Job: link a robot's shoulder to its elbow, 600 mm apart, on one side only. Datum: shoulder axis at z = 0, y from the robot's mid-plane, left positive.

- Shoulder reducer: output face at y = −124, 118 across; six M14 in two groups of three on an 88 circle; 8 mm pin at 46 radius. Its 136 mm case reaches y = −120, the heads of its case screws, 158 across, −110, the housing −105.
- Elbow reducer: face at y = −103, 94 across; six M10 likewise on a 68 circle; 6 mm pin at 35 radius. Its 113 mm case reaches −99, the heads of its case screws, 132 across, −88, the housing −84.
- Both outputs are open to the reducer's grease in the middle, 38 and 32 mm across. The arm must seal them and give the grease an outlet.
- Each housing has a 5 mm wide notch in the front of its rim. With a matching one in the arm, a gauge key sets the axis to zero.

Cables of 12 and 10 mm and two 6 mm air tubes run from joint to joint, protected. They arrive at both ends from outside in 34 mm hose.

The shoulder gives 1,029 N·m at its peak. In an overrun a 40 mm buffer at y = −165 strikes a flank with 30 kN, 85 mm from the axis. Weight counts. 300 a year.

Cables inside and low weight both ask for a hollow beam. A356, sand-cast with one core, gives it in one piece, and 300 a year would not pay for a metal die.

Between the joints the section is closed, which resists the twist of a one-sided arm. At mid-height it is 110 by 74 mm with 8 mm walls: 1,029,000 / 76,000 mm³ = 14 MPa at the drive's peak. The flanks are left 20 mm thick where the buffers strike.

Each hub has a 30 mm web between reducer and screw heads, with a 3 mm deep seat that centres it on the output. A 5 mm steel plate goes under the heads of each group of three: a bare M14 head bears on only 158 mm² and would sink into the aluminium. The hub faces stand 2 mm off the turning housings.

On the outer side each hub opens in a recess. The screws go in there, and the hose ends there, so the cables pass straight into the beam. Pads at two heights hold cable clamps inside. Round bosses at their screws would lock in the sand, by some 3 mm outside the beam and 4 mm in its room, across the draw from the parting at x = 0, and pattern and core box would need loose pieces. So each outer pad runs across the parting from screw to screw, and the inner ones run from the screws out to the flanks, all with draft. The screw heads get flat seats, for which the outer pads carry 3 mm of stock. Only hubs, recess floors, holes and these seats are machined.

The part in build123d (millimetres):

```python
"""Lower arm."""

from functools import cache
from math import acos, atan2, cos, degrees, hypot, radians, sin, tan
from typing import NamedTuple
from build123d import *

ARM_LENGTH = 600
STOCK = 3  # on machined faces of castings
DRAFT = 1.2
LEAD = 0.6  # lead-in chamfer of seats and spigots
GRIP = 0.02  # of a dowel or a bush in its seat
MARK_W, MARK_DEEP = 5, 5  # of the notches in which a gauge key sets an axis to zero
PITCH = {3: 0.5, 4: 0.7, 5: 0.8, 6: 1, 8: 1.25, 10: 1.5, 12: 1, 14: 2, 16: 2, 25: 1.5, 32: 1.5}  # M12, M25 and M32 are the fine threads of fittings
CLEAR = {3: 3.4, 4: 4.5, 5: 5.5, 6: 6.6, 8: 9, 10: 11, 14: 15.5, 16: 17.5}
RUN_OUT = 3  # pitches of drilled hole under a blind thread
ORING_DEEP = 1.15
ORING_WIDE = 2
FORE = (1, 0, 0)
AFT = (-1, 0, 0)
LEFT = (0, 1, 0)
RIGHT = (0, -1, 0)
RISING = (Align.CENTER, Align.CENTER, Align.MIN)


class Holes(NamedTuple):
    """Holes that go into a face: "drill", "blind" (with the drill's point), "ream", "tap" (blind) or "tap through"; sink is a counterbore (diameter, depth), cone a countersink's diameter."""
    face: Plane
    spots: list
    d: float
    depth: float
    kind: str = "drill"
    sink: tuple = (0, 0)
    cone: float = 0
    above: float = 0  # metal that stands over the face


class Seat(NamedTuple):
    """A round seat about a face's origin; one with a lead-in is a fit, H7."""
    face: Plane
    d: float
    depth: float
    lead: float = 0
    above: float = 0


class Flat(NamedTuple):
    """A machined face: all that stands over it within its outline is cut away."""
    face: Plane
    outline: Face
    above: float = 3 * STOCK


def facing(way, x=0, y=0, z=0):
    """A face that looks along one of the link's axes; across it run x and y, x and z, or y and z."""
    return Plane((x, y, z), x_dir=(0, 1, 0) if way in (FORE, AFT) else (1, 0, 0), z_dir=way)


def polar(r, angle):
    return (r * cos(radians(angle)), r * sin(radians(angle)))


def ring(count, circle, first=0):
    return tuple(polar(circle / 2, first + 360 * k / count) for k in range(count))


def triples(circle, spread, middles=(0, 180)):
    """Groups of three, between the crankshafts of a cycloidal reducer."""
    return tuple(polar(circle / 2, middle + step * spread) for middle in middles for step in (-1, 0, 1))


def mirrored(half):
    """A closed outline from its half on the +u side."""
    return half + [(-p[0], *p[1:]) for p in reversed(half)]


def outline(points):
    """A flat face through points (u, v); a third number rounds that corner."""
    face = Face(Wire.make_polygon([p[:2] for p in points]))
    for u, v, r in (p for p in points if len(p) > 2):
        face = face.fillet_2d(r, [min(face.vertices(), key=lambda c: hypot(c.X - u, c.Y - v))])
    return face if face.normal_at().Z > 0 else -face


def rectangle(u0, u1, v0, v1, r=0):
    return outline([(u, v, r) if r else (u, v) for u, v in ((u0, v0), (u1, v0), (u1, v1), (u0, v1))])


def disc(d, u=0, v=0):
    return Pos(u, v) * Face(Wire.make_circle(d / 2))


def hull(a, ra, b, rb):
    """Two circles and their outer tangents."""
    a, b = Vector(a), Vector(b)
    along, open_by = degrees(atan2((b - a).Y, (b - a).X)), degrees(acos((ra - rb) / (b - a).length))
    on_a = [a + polar(ra, along + t) for t in (open_by, 180, -open_by)]
    on_b = [b + polar(rb, along + t) for t in (-open_by, 0, open_by)]
    return Face(Wire([Edge.make_three_point_arc(*on_a), Edge.make_line(on_a[2], on_b[0]), Edge.make_three_point_arc(*on_b), Edge.make_line(on_b[2], on_a[0])]))


def turn(profile, face=Plane.XY, mode=Mode.ADD):
    """Revolves a profile of (radius, height) about a face's normal."""
    revolve(face.location * Plane.XZ.location * outline(profile), Axis(face.origin, face.z_dir), mode=mode)


def rod(d, low, high, face=Plane.XY, spots=((0, 0),), mode=Mode.ADD):
    """Cylinders that stand on a face, between two heights."""
    with Locations(*[face.location * Pos(*spot, low) for spot in spots]):
        Cylinder(d / 2, high - low, align=RISING, mode=mode)


def slab(shape, low, high, face=Plane.XY, taper=0, mode=Mode.ADD):
    """An outline extruded between two heights over a face."""
    extrude(face.offset(low) * shape, high - low, taper=taper, mode=mode)


def hole_profile(h):
    top, r = h.above + 0.01, h.d / 2
    if h.cone:
        mouth = [(h.cone / 2, top), (h.cone / 2, 0), (r, r - h.cone / 2)]
    elif h.sink[0]:
        mouth = [(h.sink[0] / 2, top), (h.sink[0] / 2, -h.sink[1]), (r, -h.sink[1])]
    else:
        mouth = [(r, top)]
    if h.kind == "tap":
        core, floor = r - PITCH[h.d] / 2, -h.depth - RUN_OUT * PITCH[h.d]
        return [(0, top), *mouth, (r, -h.depth), (core, -h.depth), (core, floor), (0, floor)]
    return [(0, top), *mouth, (r, -h.depth), (0, -h.depth - 0.3 * h.d * (h.kind == "blind"))]


def seat_profile(s):
    top, r = s.above + 0.01, s.d / 2
    mouth = [(r + s.lead, top), (r + s.lead, 0), (r, -s.lead)] if s.lead else [(r, top)]
    return [(0, top), *mouth, (r, -s.depth), (0, -s.depth)]


def machine(*features):
    """Cuts flats, seats and holes from the piece that is being built."""
    for f in features:
        if isinstance(f, Flat):
            slab(f.outline, 0, f.above, f.face, mode=Mode.SUBTRACT)
        elif isinstance(f, Seat):
            turn(seat_profile(f), f.face, Mode.SUBTRACT)
        else:
            tool = Solid.revolve(Plane.XZ * outline(hole_profile(f)), 360, Axis.Z)
            add([f.face.location * Pos(*spot) * tool for spot in f.spots], mode=Mode.SUBTRACT)


def groove(face, pilot):
    """The step in which an O-ring is squeezed by 23%, round a pilot bore or under a reducer's output."""
    return Seat(face, pilot + 2 * ORING_WIDE, ORING_DEEP)


def zero_notch(face, side, bottom, rim, deep=MARK_DEEP):
    """A notch in the rim of a round face, on its +u or -u side."""
    return Flat(face.offset(-deep), hull((side * (bottom + MARK_W / 2), 0), MARK_W / 2, (side * (rim + MARK_W / 2), 0), MARK_W / 2), deep + 1)


def edges_at(part, face):
    """The edges of a part that lie in a plane."""
    return part.edges().filter_by(lambda e: all(abs(face.to_local_coords(e @ t).Z) < 1e-3 for t in (0, 0.4, 1)))


class Reducer(NamedTuple):
    """z = 0 is the face of the flange that lies on the housing; the output looks to +z."""
    flange: float
    flange_t: float
    pilot: float
    back: float  # how far the case reaches behind z = 0
    front: float  # and in front of it
    output: float
    output_z: float
    case_spots: tuple
    case_screw: int
    output_spots: tuple
    output_screw: int
    bore: float
    dowel: int  # clocks the link on the output
    dowel_spot: tuple


J2_REDUCER = Reducer(159, 20, 136, 25, 36, 118, 40, ring(16, 148, 11.25), 6, triples(88, 32), 14, 38, 8, polar(46, 55))  # size of an RV-42N
J3_REDUCER = Reducer(133, 18, 113, 24, 34, 94, 38, ring(16, 123, 11.25), 5, triples(68, 34), 10, 32, 6, polar(35, 58))  # size of an RV-25N
DOWEL_LENGTH, DOWEL_ROOM = {3: 8, 4: 10, 6: 16, 8: 20}, 0.5  # half of a dowel goes into each piece


def dowel_holes(face, spots, d, tight=False):
    return Holes(face, spots, d - GRIP * tight, DOWEL_LENGTH[d] / 2 + DOWEL_ROOM, "ream")


def output_dowel(r, face):
    """The dowel's hole in a link's face that lies on a reducer's output."""
    u, v = r.dowel_spot
    return dowel_holes(face, [(u, -v)], r.dowel)


BARREL_R = 94
BARREL_RIGHT = -105
J2_SEAT_Y = -84
ARM_LOW_R, ARM_TOP_R, ARM_WALL, ARM_EDGE = 104, 74, 8, 10
ARM_FLANK = [(105, 82), (210, 64), (330, 55), (450, 57), (540, 67)]  # (z, half width)
ARM_INNER = [(-115, -124), (0, -126), (105, -137), (220, -149), (330, -146), (440, -130), (540, -108), (600, -98), (685, -94)]  # (z, y)
ARM_OUTER = [(-115, -184), (0, -205), (105, -219), (220, -225), (330, -220), (440, -205), (540, -183), (600, -166), (685, -138)]
ARM_LOW_FACE, ARM_TOP_FACE = BARREL_RIGHT - 2, -86
ARM_LOW_WEB, ARM_TOP_WEB = 30, 30
J3_SEAT_Y = -65
J2_OUTPUT = facing(LEFT, y=J2_SEAT_Y - J2_REDUCER.output_z)
J3_OUTPUT = facing(LEFT, y=J3_SEAT_Y - J3_REDUCER.output_z, z=ARM_LENGTH)
ARM_LOW_FLOOR = facing(RIGHT, y=J2_OUTPUT.origin.Y - ARM_LOW_WEB)
ARM_TOP_FLOOR = facing(RIGHT, y=J3_OUTPUT.origin.Y - ARM_TOP_WEB, z=ARM_LENGTH)
ARM_LOW_RECESS, ARM_TOP_RECESS = (82, 72, 34), (56, -78, 30)  # radius, and the small end's place and radius
ARM_PADS = [(152, -226), (443, -207)]  # (z, y)
ARM_PAD_X, ARM_PAD_W, ARM_PAD_T = 26, 22, 15  # their screws hold the harness's clamp plates inside
ARM_PAD_REACH = 80  # the inner pads are drawn from here, past the room's flanks
ARM_ROOM = [(62, 70), (62, 140), (120, 200), (120, ARM_LENGTH - 66)]  # (half width, z): leaves the flanks 20 thick where the J2 buffers meet them
J2_OUTPUT_RING, J3_OUTPUT_RING, PORT_BOSS_D = 50, 44, 24
ARM_LOW_END = Flat(facing(LEFT, y=ARM_LOW_FACE), disc(196), 2 * STOCK)
ARM_TOP_END = Flat(facing(LEFT, y=ARM_TOP_FACE, z=ARM_LENGTH), disc(156), 2 * STOCK)
ARM_LOW_SKIRT = Seat(ARM_LOW_END.face, 164, 6)
ARM_TOP_SKIRT = Seat(ARM_TOP_END.face, 135, 5)
ARM_LOW_CLEAR = Seat(ARM_LOW_END.face, J2_REDUCER.pilot + 4, 14)
ARM_TOP_CLEAR = Seat(ARM_TOP_END.face, J3_REDUCER.pilot + 4, 14)
ARM_LOW_SEAT = Seat(J2_OUTPUT.offset(3), J2_REDUCER.output, 3, LEAD)
ARM_TOP_SEAT = Seat(J3_OUTPUT.offset(3), J3_REDUCER.output, 3, LEAD)
ARM_LOW_SPOT = Flat(ARM_LOW_FLOOR, (hull((0, 0), 60, (0, 58), 26) - disc(PORT_BOSS_D)).face(), STOCK + 1)
ARM_TOP_SPOT = Flat(ARM_TOP_FLOOR, (hull((0, 0), 46, (0, -62), 24) - disc(PORT_BOSS_D)).face(), STOCK + 1)
ARM_LOW_HOLES = Holes(ARM_LOW_FLOOR, J2_REDUCER.output_spots, CLEAR[14], ARM_LOW_WEB)
ARM_TOP_HOLES = Holes(ARM_TOP_FLOOR, J3_REDUCER.output_spots, CLEAR[10], ARM_TOP_WEB)
ARM_DOWELS = [output_dowel(J2_REDUCER, J2_OUTPUT), output_dowel(J3_REDUCER, J3_OUTPUT)]
ARM_ZERO_NOTCHES = [zero_notch(ARM_LOW_END.face, 1, BARREL_R - 8, BARREL_R), zero_notch(ARM_TOP_END.face, 1, ARM_TOP_R - 4, ARM_TOP_R)]
ARM_PORTS = [Holes(face.offset(-ORING_DEEP), [(0, 0)], 6, web + STOCK - ORING_DEEP, "tap through", sink=(8, web - 8)) for face, web in ((J2_OUTPUT, ARM_LOW_WEB), (J3_OUTPUT, ARM_TOP_WEB))]  # grease outlets
BRACKET_SPOTS = [(-12, 0), (12, 0)]
ARM_BRACKETS = [ARM_LOW_FLOOR.location * Pos(0, 52), ARM_TOP_FLOOR.location * Pos(0, -46) * Rot(0, 0, 180)]
ARM_BRACKET_HOLES = [Holes(Plane(place), BRACKET_SPOTS, 4, 9, "tap") for place in ARM_BRACKETS]
ARM_PAD_HOLES = [Holes(facing(RIGHT, y=y, z=z), [(-ARM_PAD_X, 0), (ARM_PAD_X, 0)], CLEAR[6], ARM_PAD_T, sink=(14, 0), above=STOCK + 1) for z, y in ARM_PADS]  # with flat seats for the heads


def arm_side(x, inset):
    """The arm seen from the front, at a distance x from its parting."""
    inner, outer = [Edge.make_spline([Vector(x, y + way * inset, z) for z, y in rows]) for rows, way in ((ARM_INNER, -1), (ARM_OUTER, 1))]
    return Face(Wire([inner, Edge.make_line(inner @ 1, outer @ 1), outer, Edge.make_line(outer @ 0, inner @ 0)]))


def arm_beam(wall):
    """The bowed beam, or the room in it."""
    low, top, reach = ARM_LOW_R - wall, ARM_TOP_R - wall, ARM_LOW_R + 10
    leave, join = 9, -3  # where the flank leaves the hubs, in degrees
    with BuildPart() as p:
        with BuildSketch(Plane.XZ):
            with BuildLine():
                a, b = Vector(polar(low, leave)), Vector(polar(top, join)) + (0, ARM_LENGTH)
                CenterArc((0, 0), low, -90, 90 + leave)
                Spline(a, *[(x - wall, z) for z, x in ARM_FLANK], b, tangents=[polar(1, 90 + leave), polar(1, 90 + join)])
                CenterArc((0, ARM_LENGTH), top, join, 90 - join)
                Line((0, ARM_LENGTH + top), (0, -low))
            make_face()
        extrude(amount=260)
        loft([arm_side(-2, wall), arm_side(reach, wall + reach * tan(radians(DRAFT)))], ruled=True, mode=Mode.INTERSECT)
        fillet(p.edges().filter_by(lambda e: (e @ 0.5).X > 1 and abs((e @ 0).Z - (e @ 1).Z) > 1), ARM_EDGE - wall * 0.7)
        mirror(about=Plane.YZ)
    return p.part


@cache
def arm_outside():
    with BuildPart() as p:
        add(arm_beam(0))
        rod(2 * BARREL_R - 4, -34, STOCK, ARM_LOW_END.face)
        fillet(p.edges(Select.NEW), 3)
        rod(2 * ARM_TOP_R - 1, -42, STOCK, ARM_TOP_END.face)
        for z, y in ARM_PADS:  # across the parting, so that the pattern leaves the sand
            extrude(facing(FORE, y=y, z=z) * rectangle(-STOCK, 12, -ARM_PAD_W / 2, ARM_PAD_W / 2, 3), ARM_PAD_X + ARM_PAD_W / 2, both=True, taper=DRAFT)
    return p.part


@cache
def arm_room():
    """The harness's way through the arm, with the recess at each end."""
    with BuildPart() as p:
        add(arm_beam(ARM_WALL))
        slab(outline(mirrored(ARM_ROOM)), 0, 260, Plane.XZ, mode=Mode.INTERSECT)
        for z, y in ARM_PADS:  # out to the flanks, so that the core leaves its box; with the draft, 0.9 more there makes ARM_PAD_T at the clamp plates' ends
            for way in (FORE, AFT):
                slab(rectangle(0, ARM_PAD_T + 0.9, -ARM_PAD_W / 2, ARM_PAD_W / 2), 0, ARM_PAD_REACH - ARM_PAD_X + ARM_PAD_W / 2,
                     facing(way, -way[0] * ARM_PAD_REACH, y, z), taper=DRAFT, mode=Mode.SUBTRACT)
        slab(rectangle(-120, 120, -100, 100), -72, STOCK, ARM_LOW_FLOOR, mode=Mode.SUBTRACT)
        slab(rectangle(-120, 120, -100, 100), -72, STOCK, ARM_TOP_FLOOR, mode=Mode.SUBTRACT)
        for floor, (r, small, small_r) in ((ARM_LOW_FLOOR, ARM_LOW_RECESS), (ARM_TOP_FLOOR, ARM_TOP_RECESS)):
            with BuildPart() as recess:
                slab(hull((0, 0), r, (0, small), small_r), STOCK, 85, floor)
                fillet(edges_at(recess, floor.offset(STOCK)), 5)
    return p.part


with BuildPart() as p:
    add(arm_outside())
    add(arm_room(), mode=Mode.SUBTRACT)
    machine(ARM_LOW_END, ARM_LOW_SKIRT, ARM_LOW_CLEAR, ARM_LOW_SEAT, ARM_TOP_END, ARM_TOP_SKIRT, ARM_TOP_CLEAR, ARM_TOP_SEAT)
    machine(groove(J2_OUTPUT, J2_OUTPUT_RING), groove(J3_OUTPUT, J3_OUTPUT_RING), *ARM_PORTS)
    machine(ARM_LOW_SPOT, ARM_TOP_SPOT, ARM_LOW_HOLES, ARM_TOP_HOLES, *ARM_BRACKET_HOLES, *ARM_PAD_HOLES, *ARM_DOWELS, *ARM_ZERO_NOTCHES)

result = p.part
```
